- Carries two lead-acid batteries, each 561 x 283 x 125 mm and 50.8 kg, in a drawer that rolls out of a carrier. 60 a year.
- Datum: the drawer front's outer face, middle and lower edge; depth d inward, y across, to the right as seen from outside, z up.
- Front panel's back at d 20: M5 at (y ±270, z 23 and 111) and (0, 28).
- Latches there: M5 at y ±183.5 and ±207.5, z 18 and 56.
- Runners: 6 mm thick, 592 mm over both, middle at z 56.
- Plug seat at d 650: 80 x 40 body at z 97, M5 at y ±50. Fuse inside: M5 at y 103 and 187.
- Two 8 mm catch pins at d 340 and 400, z 115, on the -y side.
- A 100 x 2 strap holds the batteries down: hooked in front, two M5 behind at d 605, y ±30.
- Foam 8 mm thick packs the batteries.

The load is a hundred kilos of flat blocks between two runners, so a shallow box folded from one sheet suits it. It is 3 mm S235. The four sides are folded up and the corners stay open, which saves welding and the distortion that comes with it.

Outside it is 580 mm wide, which puts 6 mm runners at 592. Inside, 574 mm takes two batteries and 8 mm of foam exactly. The inside length of 624 mm holds a battery, a front pad, and 55 mm for terminals, fuse and plug.

As a plain strip between the runners the floor sees 996 x 574 / 8 = 71 N m, or 77 MPa. The front and back folds, 137 and 126 mm high, keep it from sagging.

Threads in 3 mm sheet would be short, so all M5 points are 6.4 mm holes for pressed-in nuts. The front has a slot for the strap's hook, and the back a window for the plug.

CAD program (build123d, mm):

```python
"""Cassette tray. An open box with four folded sides. x points out of the carrier, so depth d is -x"""

from build123d import *

FASCIA = (605, 143, 20)
FASCIA_SCREWS = [(-270, 23), (270, 23), (-270, 111), (270, 111), (0, 28)]
LATCH_Y = 195.5
LATCH_SCREWS = [(y, z) for y in (-12, 12) for z in (18, 56)]
CATCH_PIVOT = (-400, 115)
CATCH_GUIDE = 60
CATCH_SPIGOT = 8
TRAY_T, TRAY_Y, TRAY_BACK, TRAY_Z, TRAY_SIDE, TRAY_FRONT = 3, 290, -650, 4, 130, 141
BATTERY = (561, 283, 125)
BATTERY_X = -31
FUSE_Y = 145
FUSE_SCREW = 42
STRAP, STRAP_FOOT, STRAP_SCREW_Y = (100, 2), 23, 30
PLUG_Z = 97
PLUG_BODY = (80, 40)
PLUG_SCREW_Y = 50
CLINCH_HOLE = 6.4
UP = (Align.CENTER, Align.CENTER, Align.MIN)


def at(x, y, z, way=(0, 0, 1), across=None):
    """A place whose z points along way."""
    return Plane((x, y, z), x_dir=across, z_dir=way).location


def folded(points, thickness, width, inside=None):
    """A strip bent along a middle line in the XZ plane, with an inside radius of one thickness unless one is given."""
    with BuildPart() as strip:
        with BuildSketch(Plane.XZ):
            with BuildLine():
                FilletPolyline(*points, radius=(inside or thickness) + thickness / 2)
            trace(line_width=thickness)
        extrude(amount=width / 2, both=True)
    return strip.part


BACKWARD = (-1, 0, 0)
STRAP_X = BATTERY_X - BATTERY[0]
STRAP_SCREWS = [(STRAP_X - STRAP_FOOT + 10, s * STRAP_SCREW_Y) for s in (-1, 1)]
LATCH_HOLES = [(s * LATCH_Y + y, z) for s in (-1, 1) for y, z in LATCH_SCREWS]
CATCH_PINS = [(CATCH_PIVOT[0] + x, CATCH_PIVOT[1]) for x in (0, CATCH_GUIDE)]

front, half, bend = -FASCIA[2], TRAY_T / 2, 2 * TRAY_T
middle, floor = (front + TRAY_BACK) / 2, TRAY_Z + half
long, wide = front - TRAY_BACK - 2 * bend, 2 * (TRAY_Y - bend)
ends = folded([(front - half, TRAY_FRONT), (front - half, floor), (TRAY_BACK + half, floor), (TRAY_BACK + half, TRAY_SIDE)], TRAY_T, wide)
sides = folded([(half - TRAY_Y, TRAY_SIDE), (half - TRAY_Y, floor), (TRAY_Y - half, floor), (TRAY_Y - half, TRAY_SIDE)], TRAY_T, long)
with BuildPart() as tray:
    add(ends)
    with Locations(Pos(middle, 0, 0) * Rot(0, 0, 90)):
        add(sides)
    with Locations([at(front, y, z, BACKWARD) for y, z in FASCIA_SCREWS + LATCH_HOLES]):
        Hole(CLINCH_HOLE / 2, TRAY_T)
    with Locations((front, 0, TRAY_Z + TRAY_T + BATTERY[2] - 1)):  # the strap hooks in here
        Box(2 * TRAY_T, STRAP[0] + 2, STRAP[1] + 3, align=UP, mode=Mode.SUBTRACT)
    with BuildSketch(Plane.YZ.offset(TRAY_BACK)):
        with Locations((0, PLUG_Z)):
            RectangleRounded(PLUG_BODY[0] + 1, PLUG_BODY[1] + 1, 3)
            with Locations([(y + s * apart, 0) for y, apart in ((0, PLUG_SCREW_Y), (FUSE_Y, FUSE_SCREW)) for s in (-1, 1)]):
                Circle(CLINCH_HOLE / 2)
    extrude(amount=TRAY_T, mode=Mode.SUBTRACT)
    with Locations(STRAP_SCREWS):
        Hole(CLINCH_HOLE / 2, 10)
    with Locations([at(x, -TRAY_Y, z, (0, -1, 0)) for x, z in CATCH_PINS]):
        Hole(CATCH_SPIGOT / 2 + 0.1, TRAY_T)

result = tray.part
```
